Inside a walker's upright, an acetal foot slides up and down on this part. The tube's bore is 21 mm wide and 46 mm deep. The part lies on the inside of its front wall, where the foot leaves 2.58 mm of room.

All heights are below the tube's top, on the wall's centre line unless stated:

- The foot travels between 75 and 239 mm, and presses forward with up to 1.0 kN.
- The wall has 3.4 mm screw holes at 7, 75, 162 and 229 mm.
- A brake rope, 1.5 mm thick with a 4 mm ball on its end, hangs from this part at 17 mm, 5.3 mm left of centre. It pulls down with up to 160 N and must hook in from the front. The wall has a 4.5 mm hole there for the ball, which a collar outside then covers. The foot's post slides 0.5 mm behind this part.
- On the rope's line runs a sheave with a 3.4 mm rim. It dips 1.8 mm into the part's room and rises to 52 mm.

Water can get in. Quantity: 100 a year.

A flat, hard running face with a rope anchor in it suits laser-cut sheet. 304 stainless, 2.5 mm thick, fills the room ahead of the foot and gives an M3 thread five turns, so four tapped holes hold the strip from outside without nuts.

The strip is 243.5 mm long, which covers the foot's whole travel. Its top 28.5 mm is 20.4 mm wide. Below that it narrows to 13.2 mm, which leaves a way for rope and sheave with 0.6 mm beside the rim. The foot still bears on about 11 x 9 mm, so 1.0 kN presses with some 10 MPa, which acetal stands.

The rope hangs in a keyhole: a 4.2 mm eye takes the ball, and a 2 mm slot below it passes the rope but not the ball. The slot opens into the cut-away side, so the rope hangs straight down. The ball is thicker than the strip: it stands 1.3 mm into the wall's hole, and collar and post keep it in the eye.

The model, in CadQuery:

```python
"""Guide strip.

The origin is at its lower end, 244 mm below the tube's top, on the wall's centre line and on the face toward the foot.
x runs left, y up, z forward to the wall. The heights in the constants count from the floor, with the tube's top at 602.
"""

import cadquery as cq

UPRIGHT_TOP = 602
FRONT_SCREWS_Z, COLLAR_SCREW_Z = (373, 440, 527), 595
STRIP_T = 2.5
STRIP_W = 20.4
GUIDE_Z = 358
ROPE_D, ROPE_X, BALL_D, ANCHOR = 1.5, 5.3, 4, (-22.3, 585)  # 7 x 19 stainless, 1.2 under its nylon coat
SHEAVE_RIM = 3.4

STRIP_TOP = UPRIGHT_TOP - 0.5
GUIDE_HOLES = [(0, z - GUIDE_Z) for z in (*FRONT_SCREWS_Z, COLLAR_SCREW_Z)]

length = STRIP_TOP - GUIDE_Z
edge, eye = ROPE_X - SHEAVE_RIM / 2 - 0.6, ANCHOR[1] - GUIDE_Z

strip_blank = (
    cq.Workplane("XY")
    .box(STRIP_W, length, STRIP_T, centered=(True, False, False))
    .edges("|Z")
    .fillet(2)
)

# way for the rope and the foot's sheave
rope_way = (
    cq.Workplane("XY", origin=(edge, 0, 0))
    .box(STRIP_W - edge, eye - 12, STRIP_T, centered=False)
    .edges("|Z")
    .edges("<X")
    .edges(">Y")
    .fillet(1)
)

# keyhole for the rope's ball
keyhole = (
    cq.Workplane("XY", origin=(ROPE_X, eye, 0))
    .circle(BALL_D / 2 + 0.1)
    .extrude(STRIP_T)
    .center(0, -10)
    .rect(ROPE_D + 0.5, 20)
    .extrude(STRIP_T)
)

result = (
    strip_blank.cut(rope_way)
    .cut(keyhole)
    .faces(">Z")
    .workplane(origin=(0, 0, STRIP_T))
    .pushPoints(GUIDE_HOLES)
    .hole(3)
)
```
